Design the upper plate of a small robot, 3,000 a year, for indoor use. From its middle, x runs along the axle and y to the rear. Hooked tabs enter slots 11 mm long and catch 3.5 mm past their shoulders: uprights at (±41, ±30.2) and a board stop at (-3.7, 3), lengthwise in y; board holders at (0, -22) and (0, 16), lengthwise in x. All are 3.2 mm thick. The stop also has a 3.2 mm key at y = -6.5. Motor collars, 22.2 mm round with flats 17.4 mm apart facing ±x, rise through at (±51.9, 0), each with a strap 1 mm thick and 12 mm wide, with 0.7 mm nubs at its edges, on both flats. Each motor pushes up under the plate with 5 N and must stay put. A fingertip must reach a switch below (1.5, 36). Two 1.4 mm battery wires come up at the rear left. Tyres begin at x = ±66.5.

Everything here is an opening in a flat plate, so it is laser-cut from 3.2 mm ABS, 0.3 mm less than the hooks' reach.

The motor seats are the difficult part. Each follows the collar with 0.15 mm of play and opens at the deck's edge, but the mouth is only 18 mm wide. The 22.2 mm collar goes in from below and can't leave sideways. A crossing cut of 20.6 x 13.7 mm lets the strap and its nubs pass.

The tabs have slots of 11 x 3.5 mm. The stop's key has its own slot with 0.1 mm of play at each end, so lengthwise pushes reach the deck there and not through the hooks. A 36 x 28 mm window, centred at y = 40, admits the finger, and a 4 mm hole at (-27, 50) takes the battery wires. The octagonal outline, 121 x 132 mm, stays 6 mm clear of the tyres.

The model, in build123d:

```python
"""Top deck."""

from build123d import *

SHEET = 3.2  # 1/8 inch ABS, grained on one face
DECK_W, DECK_L = 121, 132
DECK_END, DECK_SIDE = 60, 79  # straight edges between the cut corners
SPARE_D, SPARE_X, SPARE_Y = 3.6, 12.7, 59.4  # accessory holes
UPRIGHT_X = 41
UPRIGHT_TAB_Y = 30.2
HOLDER_Y = (-22, 16)
STOP_AT = (-3.7, 3)  # the board stop's snap tab, between the controller's USB socket and its power jack
COLLAR_MOUTH = 18  # between the top deck's lips
WIRE_WAY, WIRE_WAY_AT = 4, (-27, 50)  # hole for the battery leads
SWITCH_WINDOW, SWITCH_WINDOW_Y = (36, 28, 9), 40  # in the top deck: a finger fits on either side of the knob
FIT = 0.15  # play a side in laser-cut slots
SLOT_L, SLOT_W = 11, SHEET + 2 * FIT
KEY_AT = 9.5
KEY_L = 3.2
KEY_PLAY = 0.1
BOX_T = 18.6
BOX_X, PARTING = UPRIGHT_X + SHEET / 2, BOX_T / 2
COLLAR_D = 22.2
COLLAR_FLATS = 17.4
STRAP_T = 1
STRAP_W = 12
STRAP_NUB = 0.7
CUT = Mode.SUBTRACT


def flatted(diameter, flats):
    """A circle with two flats, which face +y and -y."""
    with BuildSketch() as section:
        Circle(diameter / 2)
        Rectangle(diameter + 1, flats, mode=Mode.INTERSECT)
    return section.sketch


def keyed_slot():
    """The slots for a pair of prongs and their key."""
    with BuildSketch() as slots:
        Rectangle(SLOT_L, SLOT_W)
        with Locations((KEY_AT, 0)):
            Rectangle(KEY_L + 2 * KEY_PLAY, SLOT_W)
    return slots.sketch


def deck_outline():
    """The octagon, with the accessory holes and the slots for the uprights."""
    with BuildSketch() as deck:
        Polygon((DECK_END / 2, -DECK_L / 2), (DECK_W / 2, -DECK_SIDE / 2), (DECK_W / 2, DECK_SIDE / 2), (DECK_END / 2, DECK_L / 2),
                (-DECK_END / 2, DECK_L / 2), (-DECK_W / 2, DECK_SIDE / 2), (-DECK_W / 2, -DECK_SIDE / 2), (-DECK_END / 2, -DECK_L / 2), align=None)
        fillet(deck.vertices(), 1)
        with GridLocations(2 * SPARE_X, 2 * SPARE_Y, 2, 2):
            Circle(SPARE_D / 2, mode=CUT)
        with GridLocations(2 * UPRIGHT_X, 2 * UPRIGHT_TAB_Y, 2, 2):
            Rectangle(SLOT_W, SLOT_L, mode=CUT)
    return deck.sketch


with BuildSketch() as seat:  # closes round the motor's collar, and lets the strap and its nubs pass
    add(flatted(COLLAR_D + 2 * FIT, COLLAR_FLATS + 2 * FIT), rotation=90)
    Rectangle(COLLAR_FLATS + 2 * STRAP_T + 1.2, STRAP_W + 2 * (STRAP_NUB + FIT))
    Rectangle(BOX_T, COLLAR_MOUTH, align=(Align.MIN, Align.CENTER))
with BuildPart() as deck:
    with BuildSketch():
        add(deck_outline())
        with PolarLocations(BOX_X + PARTING, 2):
            add(seat.sketch, mode=CUT)
        with Locations(*[(0, y) for y in HOLDER_Y]):
            Rectangle(SLOT_L, SLOT_W, mode=CUT)
        with Locations(STOP_AT):
            add(keyed_slot(), rotation=-90, mode=CUT)
        with Locations((0, SWITCH_WINDOW_Y)):
            RectangleRounded(*SWITCH_WINDOW, mode=CUT)
        with Locations(WIRE_WAY_AT):
            Circle(WIRE_WAY / 2, mode=CUT)
    extrude(amount=SHEET)

result = deck.part
```
